The sliding top bar of a walking frame needs a cover on its outer tube's mouth. It has two jobs: to guide the inner tube, and to keep the release lever in place.

All positions are from the mouth, into the outer tube.

- Outer tube: 22.2 mm outside, with a 3.2 mm hole in each side at 9 mm.
- Inner tube: 19 mm, sliding out through the mouth.
- Lever: its 8 mm wide tongue lies on top of the outer tube and hooks 2 mm over the mouth's edge. The tongue's top is 2 mm above the tube at the mouth and 4.5 mm at 19 mm; then it rises steeply to a ring that starts at 26 mm. It rocks 7.5° downward about the mouth's top edge.

The inner tube presses sideways with up to 160 N. The cover is fitted by hand, sits where hands go, and gets wet. 50,000 a year.

The cover is a bearing, a snap fit and a housing in one, so it is moulded in acetal, which slides well on aluminium.

It reaches 20 mm over the outer tube, short of the lever's ring, and two pips snap into the tube's side holes. Past the mouth, a 2 mm land bored 19.2 mm guides the inner tube. The tunnel for the lever's tongue opens the top of this land by up to 10.6 mm, so the inner tube bears hardest when it presses upward: 160/((19.2 − 10.6) × 2) = 9.3 MPa, far below acetal's yield of some 65 MPa. The bore then widens to 21.2 mm as a lead-in.

A hump on top houses the tongue. Its tunnel starts 8.4 mm wide and lies 0.45 mm above the hook's tip, so the hook cannot lift off the mouth. Towards the ring it widens to 20 mm and rises, which gives the lever room to rock.

The tunnel is open at the ring's end, so one core draws it together with the seat. Two 4 mm notches through the lip let the mould reach the backs of the pips. Edges at the nose are rounded for the hands.

The model, in CadQuery:

```python
"""Release hood. Snapped on the outer bar's mouth: its lip guides the inner bar, and its hump keeps the lever's hook.

x runs along the bars' axis into the outer bar, whose mouth lies at x = -26 (OUTER_END); z is up.
"""

import math
import cadquery as cq

OUTER_D = 22.2
INNER_D = 19
PLAY = 0.3
RUN = 0.2
SNUG = 0.15
PIP_AT = 9
PIP_H = 0.4
PIP_R = 2.5
NOTCH_W = 4
DRAFT = 1
OUTER_END = -26
HOOD_X, HOOD_L, HOOD_D = -35, 29, 26.4
HOOD_LAND, NOSE_BORE = 2, 21.2
HOOD_ROWS = [(0, 13), (6, 15.4), (14, 18), (22, 19.5), (HOOD_L, 20)]  # along it, height of its hump
LEVER_T = 2
TONGUE_W = 8
TUNNEL_ROWS = [(OUTER_END - LEVER_T - 0.5, TONGUE_W + 0.4, 13.4, 0.5), (-20, 16, 16, 6.5), (HOOD_X + HOOD_L, 20, 18, 8.8)]  # x, width, top, corner


def tan(degrees):
    return math.tan(math.radians(degrees))


def socket(d, depth):
    """The room for a tube's end, from z = 0 down, with two pips that snap into the tube's holes"""
    r = (d + SNUG) / 2
    room = (
        cq.Workplane("XZ")
        .polyline([(0, 0), (r, 0), (r + depth * tan(0.6), -depth), (0, -depth)])
        .close()
        .revolve(360, (0, 0, 0), (0, 1, 0))
    )
    for s in (-1, 1):
        pip = cq.Workplane("XY", origin=(0, s * (d / 2 - PIP_H + PIP_R), -PIP_AT)).sphere(PIP_R)
        room = room.cut(pip)
    return room


def oval(x, width, top):
    """A slot-shaped outline round the bar's axis, drawn out up to top."""
    return (
        cq.Workplane("YZ", origin=(x, 0, 0))
        .center(0, (top - width / 2) / 2)
        .slot2D(top + width / 2, width, 90)
        .val()
    )


def hood_tunnel():
    """The lever's room under the hump"""
    rows = [
        cq.Sketch()
        .push([(0, top / 2)])
        .rect(width, top)
        .reset()
        .vertices()
        .fillet(corner)
        .moved(cq.Location(cq.Vector(0, 0, x)))
        for x, width, top, corner in TUNNEL_ROWS
    ]
    return cq.Workplane("YZ").placeSketch(*rows).loft(ruled=True)


land = (INNER_D + RUN) / 2
ovals = [oval(HOOD_X + x, HOOD_D - 0.7 * (1 - x / HOOD_L), top) for x, top in HOOD_ROWS]
hood = cq.Workplane(obj=cq.Solid.makeLoft(ovals)).faces("<X").edges().fillet(0.6)
hood = hood.cut(hood_tunnel())
hood = hood.cut(
    socket(OUTER_D, HOOD_X + HOOD_L - OUTER_END)
    .rotate((0, 0, 0), (0, 1, 0), -90)
    .translate((OUTER_END, 0, 0))
)

# the land on which the inner bar runs, and its lead-in
bore = (
    cq.Workplane("XY")
    .polyline([(OUTER_END, 0), (OUTER_END, land), (OUTER_END - HOOD_LAND, land), (HOOD_X, NOSE_BORE / 2), (HOOD_X, 0)])
    .close()
    .revolve(360, (0, 0, 0), (1, 0, 0))
)
hood = hood.cut(bore)

# two notches in the lip let the mould reach the pips
spread = 2 * (OUTER_END - HOOD_X) * tan(DRAFT)
notches = (
    cq.Workplane("YZ", origin=(OUTER_END, 0, 0))
    .rect(OUTER_D + PLAY, NOTCH_W)
    .workplane(offset=HOOD_X - OUTER_END)
    .rect(OUTER_D + PLAY + spread, NOTCH_W + spread)
    .loft(ruled=True)
)
hood = hood.cut(notches)

result = hood
```
